Lid for the gear drive in a toy robot's right leg. It carries the outer ends of the shafts and keeps the crown gear in mesh.

Datum: the leg's seam; x backward, y up from the floor, z outward.
- Housing: joint face at z = 4.6, outline x = -25.7 to 19.3, y = 2.7 to 31.6. Posts with 1.6 mm holes for 2 x 6 screws at (-11, 11.2), (21.6, 18.6), (-17, 33.9).
- Axle: 2 mm, at (11, 11), ends at z = 8.6.
- Pins: 1.5 mm, at (11, 19.2) and (3.5, 22.5), end at z = 9.9.
- Idler gear on the first pin: top at z = 5.6, radius 6.7.
- Crown gear on the second: 13 mm across, back at z = 7.85. The motor's pinion pushes it outward; 2,860 rpm.
- Motor along x at y = 22.5, z = 4.6: 15.5 wide, 12 thick, x = -24.4 to -5.8; end bosses 4 mm across, 1.3 long. Two solder tags, 1.6 x 0.3, stand 3 mm out of its front end at y = 17.5 and 27.5. Its pinion is 4.2 across, x = -4.2 to -1.2.
- Leg shell: about 13 mm from the seam over the crown.
- Yearly need 200,000.

The motor reaches z = 10.6, and a roof over it would thicken the whole drive. So the lid is open there. Two saddles, one at each end, close half-round seats of 4.05 mm over the motor's bosses, and the rest of the can stands through the window.

Elsewhere the lid follows what lies under it: a plate up to z = 7.3, with a round dome of 16 mm over the crown. Inside the dome a small ring, 3 mm across, stands at z = 7.9. It leaves the crown 0.05 mm of play, so the teeth stay in depth, and it rubs near the axis, where speed is low. A similar ring retains the idler.

Blind holes take the shafts: 2.1 mm for the axle, 1.55 mm for the pins, each in its own boss with 1 mm over the end. They keep the grease in.

Three lugs stand round motor and gears, with 1.6 mm under each screw head. ABS, moulded with draws along z alone.

The part in FreeCAD (millimetres):

```python
"""Right gear lid. It is drawn with z outward, then mirrored: in the result z runs inward, and the joint face lies at z = -4.6."""

import math
import FreeCAD as App
import Part
from FreeCAD import Vector

DRAFT = 1
PLAY = 0.1  # a side, between mouldings that don't move
CLEAR_D = 2.3
WELL_D = 4.4
SLEEVE_D = 6.6
WELL_FLOOR = 1.6
MODULE = 0.4
Z_PINION = 9
Z_WHEEL = 32
CENTRES = MODULE * (Z_PINION + Z_WHEEL) / 2
TYRE_D = 22
WHEEL_W = 5
WHEEL_GAP = 1.4
AXLE = (11, TYRE_D / 2)
IDLER = (AXLE[0], AXLE[1] + CENTRES)
CROWN_WAY = 156
CROWN = (IDLER[0] + CENTRES * math.cos(math.radians(CROWN_WAY)), IDLER[1] + CENTRES * math.sin(math.radians(CROWN_WAY)))
AXLE_D, AXLE_L, PIN_D, PIN_L, PIN_FOOT = 2, 15, 1.5, 10, -0.1
CASE_WALL, CASE_SPLIT, CASE_LID, CROWN_ROOF, THRUST = 1.2, 4.6, 7.3, 7.9, 0.3
HIGH_TIER = (3.8, 5.6)
MOTOR_D = 15.5
MOTOR_L = 18.6
MOTOR_NOSE = 4
MOTOR_FACE = -5.8
TAG_Y = 5
AXLE_END = -WHEEL_GAP - WHEEL_W
MOTOR_TAIL = MOTOR_FACE - MOTOR_L
CASE = [(2.7, 2.7, 8.2), (19.3, 2.7, 8.2), (19.3, 26.5, 7), (9, 31.6, 8), (-25.7, 31.6, 1.6), (-25.7, 13.5, 1.6), (2.7, 13.5, 1.5)]
LUGS, LUG_OUT = [((-11, 11.2), -90, 14), ((21.6, 18.6), 0, 10), ((-17, 33.9), 90, 12)], 2.3
CASE_SCREWS = [at for at, _, _ in LUGS]

ORIGIN = Vector(0, 0, 0)
Z_AXIS = Vector(0, 0, 1)


def tan(degrees):
    return math.tan(math.radians(degrees))


def other_side(points):
    return [(-p[0], *p[1:]) for p in points[::-1] if p[0]]


def both_sides(points):
    """A symmetric outline from its right half, bottom to top; points on the middle line stand once."""
    return [*points, *other_side(points)]


def oblong(x0, y0, x1, y1, radius=0):
    return [(x0, y0, radius), (x1, y0, radius), (x1, y1, radius), (x0, y1, radius)]


def outline(corners, z=0, inset=0):
    """A closed wire through corners (x, y, radius), counter-clockwise, drawn in by inset."""
    spots = [Vector(p[0], p[1], z) for p in corners]
    ends = []
    for k, corner in enumerate(spots):
        come = (corner - spots[k - 1]).normalize()
        go = (spots[(k + 1) % len(spots)] - corner).normalize()
        turn = math.atan2(come.cross(go).z, come.dot(go))
        inward = Vector(-come.y - go.y, come.x + go.x, 0).normalize()
        spot = corner + inward * (inset / math.cos(turn / 2))
        radius = corners[k][2] if len(corners[k]) > 2 else 0
        radius = radius and max(radius - inset * math.copysign(1, turn), 0.15)
        run = radius * abs(math.tan(turn / 2))
        middle = spot + inward * math.copysign(radius / math.cos(turn / 2) - radius, turn)
        ends.append((spot - come * run, middle, spot + go * run, radius))
    edges = []
    for (a, middle, b, radius), after in zip(ends, ends[1:] + ends[:1]):
        if radius:
            edges.append(Part.Arc(a, middle, b).toShape())
        edges.append(Part.LineSegment(b, after[0]).toShape())
    return Part.Wire(edges)


def stepped(corners, *levels):
    """A solid of one outline through levels (z, inset), straight from each to the next."""
    return Part.makeLoft([outline(corners, z, inset) for z, inset in levels], True, True)


def drafted(corners, root, tip, draft=DRAFT, inset=0):
    """An outline drawn from z = root to tip, narrowing by the draft."""
    return stepped(corners, (root, inset), (tip, inset + abs(tip - root) * tan(draft)))


def turned(*rings, at=(0, 0), seam=50):
    """A round solid about an upright axis, through rings (z, diameter), with its seam at an angle from x."""
    rim = [Vector(0, 0, rings[0][0]), *[Vector(d / 2, 0, z) for z, d in rings], Vector(0, 0, rings[-1][0])]
    solid = Part.Face(Part.makePolygon(rim + rim[:1])).revolve(ORIGIN, Z_AXIS, 360)
    return solid.rotated(ORIGIN, Z_AXIS, seam).translated(Vector(at[0], at[1], 0))


def post(at, d, tip, root, draft=0.6, seam=50):
    """A round post, or a core pin, of diameter d at its tip, which widens toward its root."""
    return turned((tip, d), (root, d + 2 * abs(root - tip) * tan(draft)), at=at, seam=seam)


def well(at, foot, top=40, hole=CLEAR_D, seat=WELL_FLOOR):
    """What is cored out of a sleeve: the well and the screw's hole."""
    floor = foot + seat
    return turned((foot - 0.1, hole), (floor, hole), (floor, WELL_D), (top, WELL_D + 2 * (top - floor) * tan(0.6)), at=at)


def blind(at, d, mouth, floor):
    return turned((mouth, d + 0.5), (mouth + math.copysign(0.25, floor - mouth), d), (floor, d), at=at)


CRADLE = oblong(MOTOR_TAIL - PLAY, CROWN[1] - MOTOR_D / 2 - PLAY, MOTOR_FACE + PLAY, CROWN[1] + MOTOR_D / 2 + PLAY, 0.4)
GEAR_ROOM = [*CASE[:4], (MOTOR_FACE + 0.1, CASE[3][1], 1.6), (MOTOR_FACE + 0.1, CASE[6][1], 1.6), CASE[6]]
CROWN_SEAM = CROWN_WAY - 180  # toward the idler


def motor_seats():
    """Half-round seats for the motor's two bearing bosses, and slots for its tags."""
    along = App.Placement(Vector(0, CROWN[1], CASE_SPLIT), App.Rotation(Vector(0, 1, 0), 90)).toMatrix()
    seats = [turned((MOTOR_TAIL - 4, MOTOR_NOSE + 0.05), (MOTOR_FACE + 1.6, MOTOR_NOSE + 0.05)),
             *[turned((MOTOR_TAIL - 4, 2.2), (MOTOR_TAIL + 0.5, 2.2), at=(0, y)) for y in (-TAG_Y, TAG_Y)]]
    return [seat.transformed(along) for seat in seats]


LID_BEARINGS = [(AXLE, AXLE_D + 0.1, AXLE_END + AXLE_L + 0.2, CASE_LID - CASE_WALL), (IDLER, PIN_D + 0.05, PIN_FOOT + PIN_L + PLAY, HIGH_TIER[1] + 0.2),
                (CROWN, PIN_D + 0.05, PIN_FOOT + PIN_L + PLAY, CROWN_ROOF)]


def lid_rooms():
    """For the spur gears, the crown gear, the motor and its pinion, and the shafts' ends."""
    thrust = [post(at, PIN_D + 1.5, mouth, 12) for at, _, _, mouth in LID_BEARINGS[1:]]
    gears = drafted(GEAR_ROOM, CASE_SPLIT, CASE_LID - CASE_WALL, inset=CASE_WALL)
    gears = gears.fuse(post(CROWN, 13.7, CROWN_ROOF + THRUST, CASE_SPLIT, 1, CROWN_SEAM)).removeSplitter()
    gears = gears.cut(thrust)
    return [*gears.Solids,
            drafted(CRADLE, CASE_SPLIT, CASE_LID + 1, 3, -0.14),
            drafted(oblong(MOTOR_FACE + 1.35, CROWN[1] - 2.5, CROWN[0] - 4, CROWN[1] + 2.5), CASE_SPLIT, CASE_LID - 0.25),
            *motor_seats(), *[blind(at, d, mouth, floor) for at, d, floor, mouth in LID_BEARINGS]]


def make_left_gear_lid():
    lid = drafted(CASE, CASE_SPLIT, CASE_LID)
    lid = lid.fuse(post(CROWN, 16, CROWN_ROOF + THRUST + CASE_WALL, CASE_SPLIT, 1, CROWN_SEAM)).removeSplitter()
    saddles = ((MOTOR_TAIL - CASE_WALL, MOTOR_TAIL - 0.15), (MOTOR_FACE + 0.15, MOTOR_FACE + 2.8))
    lid = lid.fuse([drafted(oblong(x0, CROWN[1] - 3.7, x1, CROWN[1] + 3.7), CASE_SPLIT, CASE_LID + 0.9) for x0, x1 in saddles]).removeSplitter()
    lid = lid.fuse([post(at, d + 2.2, floor + 1, CASE_LID - 0.5, 2) for at, d, floor, _ in LID_BEARINGS]).removeSplitter()
    lugs = []
    for at, way, root in LUGS:
        lug = drafted(both_sides([(root / 2, -LUG_OUT - 0.6), (2.4, SLEEVE_D / 2, 2.8)]), CASE_SPLIT, CASE_LID - 0.6)
        lugs.append(lug.rotated(ORIGIN, Z_AXIS, way - 90).translated(Vector(at[0], at[1], 0)))
    lid = lid.fuse(lugs).removeSplitter()
    lid = lid.cut(lid_rooms()).removeSplitter()
    return lid.cut([well(at, CASE_SPLIT, top=12) for at in CASE_SCREWS]).removeSplitter()


result = make_left_gear_lid().mirror(ORIGIN, Z_AXIS)
Part.show(result)
```
